Design the first cluster gear of a small wheel drive. It takes motion from a motor pinion and passes it to the next gear, slowing it by 3 and then by 2.5. It turns loose on a fixed 2 mm steel pin, in grease, at about 1,430 rpm.

Heights are from the gearcase's motor face, distances from the pin.

- Motor pinion: acetal, module 0.5, 12 teeth, shift +0.3, 12.0 away, from 2.1 to 5.3.
- Next wheel: acetal, module 0.6, 30 teeth, shift -0.3, 12.6 away, from 5.4 to 8.5.
- Thrust faces: 2.2 and 9.0. The lower one is a land 3.4 across, with a recess 0.6 deep round it out to 7.2.
- A boss 5.2 across stands round the next gear's pin, up to 4.6, and goes on 3.4 across up to 5.2.

The torque is 0.01 N m in normal running and 0.03 at a stall. We need 120,000 a year.

Both neighbours are acetal, so I mould this gear in PA6; unlike plastics wear less on each other. Wheel and pinion are one piece, which removes a joint.

The wheel has 36 teeth of module 0.5 with a shift of -0.3, to match the motor pinion. Its tip radius is 9.35. The boss comes to 12.6 - 2.6 = 10.0 from the pin, so the tips clear it by 0.65 mm. The wheel is 2.6 mm wide, from 2.4 to 5.0.

The pinion has 12 teeth of module 0.6, shifted +0.3 to thicken their roots. It runs from 5.0 to 8.8 and covers the next wheel's whole width. At a stall its teeth carry 0.03 / 0.0036 = 8.3 N, or about 13 MPa at the root.

The bore is 2.12 for free running, and end play is 0.4 mm in all. The gate sits on the wheel's lower face over the recess, so its stub can't rub.

The part in CadQuery (millimetres):

```python
"""First gear."""

import math
import cadquery as cq

STAGES = [(0.5, 12, 36), (0.6, 12, 30), (0.7, 12, 32), (0.7, 12, 32)]  # module, teeth of pinion and wheel
SHIFT, BACKLASH = 0.3, 0.12
PIN_D = 2


def polar(r, bearing):
    return r * math.cos(math.radians(bearing)), r * math.sin(math.radians(bearing))


def teeth(plane, module, count, shift, phase=0):
    """An involute spur gear at 20 degrees, with a tooth at the bearing phase."""
    pressure, pitch = math.radians(20), module * count / 2
    base, tip, root = pitch * math.cos(pressure), pitch + module * (1 + shift), pitch - module * (1.25 - shift)
    involute = lambda a: math.tan(a) - a
    thick = module * (math.pi / 2 + 2 * shift * math.tan(pressure)) - BACKLASH / 2
    half = lambda r: math.degrees(thick / (2 * pitch) + involute(pressure) - involute(math.acos(min(base / r, 1))))
    foot = max(base, root)
    waist = (foot + tip) / 2
    outline = plane
    for k in range(count):
        flank = lambda r, side: polar(r, phase + k * 360 / count + side * half(r))
        start = flank(root, -1)
        outline = outline.lineTo(*start) if k else outline.moveTo(*start)
        outline = (
            outline.lineTo(*flank(foot, -1))
            .threePointArc(flank(waist, -1), flank(tip, -1))
            .lineTo(*flank(tip, 1))
            .threePointArc(flank(waist, 1), flank(foot, 1))
            .lineTo(*flank(root, 1))
        )
    return outline.close()


def pinion_teeth(plane, stage):
    module, count, _ = STAGES[stage]
    return teeth(plane, module, count, SHIFT)


def wheel_teeth(plane, stage):
    module, _, count = STAGES[stage]
    return teeth(plane, module, count, -SHIFT, 180 / count)


GEAR_FACES = (2.4, 5), (5, 8.8)  # wheel, pinion


def make_first_gear():
    """The wheel of the first stage with the pinion of the next, loose on its pin."""
    (wheel_z0, wheel_z1), (pinion_z0, pinion_z1) = GEAR_FACES
    wheel = wheel_teeth(cq.Workplane("XY", origin=(0, 0, wheel_z0)), 0).extrude(wheel_z1 - wheel_z0)
    pinion = pinion_teeth(cq.Workplane("XY", origin=(0, 0, pinion_z0)), 1).extrude(pinion_z1 - pinion_z0)
    return (
        wheel.union(pinion)
        .faces(">Z")
        .workplane(origin=(0, 0, pinion_z1))
        .hole(PIN_D + 0.12)
    )


result = make_first_gear()
```
